A mobile hospital robot shows its state by a blue band of light round the front half of its base. The band closes a recess, 7 mm deep, in the base's skin, a rounded square of 272 mm half width whose quarters are single cubic curves with handles 0.69 of that long. The skin leans inward by 1°: its half width falls from 275 mm at 82 mm above the floor to 272 mm at 250 mm. The recess's ledge is 234 mm above the floor, and the cover above begins at 250.3 mm. On each side the recess ends 20 mm behind the robot's middle, and over its last 70 mm the ledge rises by 10 mm. An LED strip, 10 mm high and 2 mm thick, is stuck to its back wall and stops 60 mm short of each end of the recess. The outside must lie flush and be wiped clean; 1,500 a year.

Single LEDs shouldn't show as dots, and the band sits where trolleys and shoes knock it. Diffusing polycarbonate answers both, and injection moulding gives the curved half ring in one piece, without a joint to trap dirt.

I make it 3.5 mm thick. That leaves half the recess's depth behind it: 2 mm for the LED strip and about 1.5 mm of air in front of it, so the light spreads a little before it enters the plastic. An LED's usual cone of 120° is only 5 mm wide after 1.5 mm of air, so the strip's LEDs must lie at most 5 mm apart, or they show as dots. The band's last 60 mm on each side have no LEDs behind them, and through so little air and plastic the light gets only about 10 mm past the last LED. So about 50 mm at each tip stays dark, 30 mm of it in the front half, which should be lit. A strip 5 mm wide, with its LEDs as close, must run on from each end of the 10 mm one, midway up the narrowing recess, which is still 6 mm high at its end.

The outer face continues the base's skin. The band is 16 mm high and narrows to 6 mm at its tips, along the rising ledge. It stands on the ledge with a 0.1 mm glue line and stays 0.3 mm clear of the recess's ends. It has no hooks or bosses, so it leaves a simple mould upward, with the gate in the middle of the lower edge, which the ledge hides.

The part in CadQuery (millimetres):

```python
"""Light arc."""

import cadquery as cq

FULLNESS = 0.69  # length of the arcs' handles
WALL = 3.6
SEAM = 0.3
BOND = 0.1  # glue line
SKIRT_TOP = 82
BASE_TOP = 250
BASE_HALF = 275
BASE_TOP_HALF = 272
FLARE_Z = 268
ARC_Z = 234
ARC_END_X = -20
ARC_TIP, ARC_TAPER = 6, 70  # its ends narrow to that height over this length
SONAR_Z = 177
FAR = 400  # beyond every cover


def section(a, b, z):
    """A rounded square, 2a long and 2b wide."""
    u, v = FULLNESS * a, FULLNESS * b
    return (
        cq.Workplane("XY", origin=(0, 0, z))
        .bezier([(a, 0), (a, v), (u, b), (0, b)])
        .bezier([(0, b), (-u, b), (-a, v), (-a, 0)])
        .bezier([(-a, 0), (-a, -v), (-u, -b), (0, -b)])
        .bezier([(0, -b), (u, -b), (a, -v), (a, 0)])
        .wire()
        .val()
    )


def base_row(z, inset=0):
    half = BASE_HALF + (BASE_TOP_HALF - BASE_HALF) * (z - SKIRT_TOP) / (BASE_TOP - SKIRT_TOP) - inset
    return section(half, half, z)


def base_skin(inset, z0, z1):
    return cq.Workplane(obj=cq.Solid.makeLoft([base_row(z0, inset), base_row(z1, inset)], True))


def arc_outline(grow=0):
    """The light arc from the side."""
    end, low = ARC_END_X - grow, ARC_Z - grow
    return (
        cq.Workplane("XZ")
        .polyline([(end, BASE_TOP - ARC_TIP - grow), (end + ARC_TAPER, low), (FAR, low), (FAR, FAR), (end - 3, FAR)])
        .close()
        .extrude(FAR, both=True)
    )


behind = cq.Workplane("XY", origin=(ARC_END_X + SEAM - FAR, 0, 0)).box(
    FAR, 2 * FAR, 2 * FAR, centered=(False, True, True)
)

result = (
    base_skin(0, ARC_Z, BASE_TOP)
    .cut(base_skin(WALL - BOND, SONAR_Z, FLARE_Z))
    .intersect(arc_outline(-BOND).cut(behind))
)
```
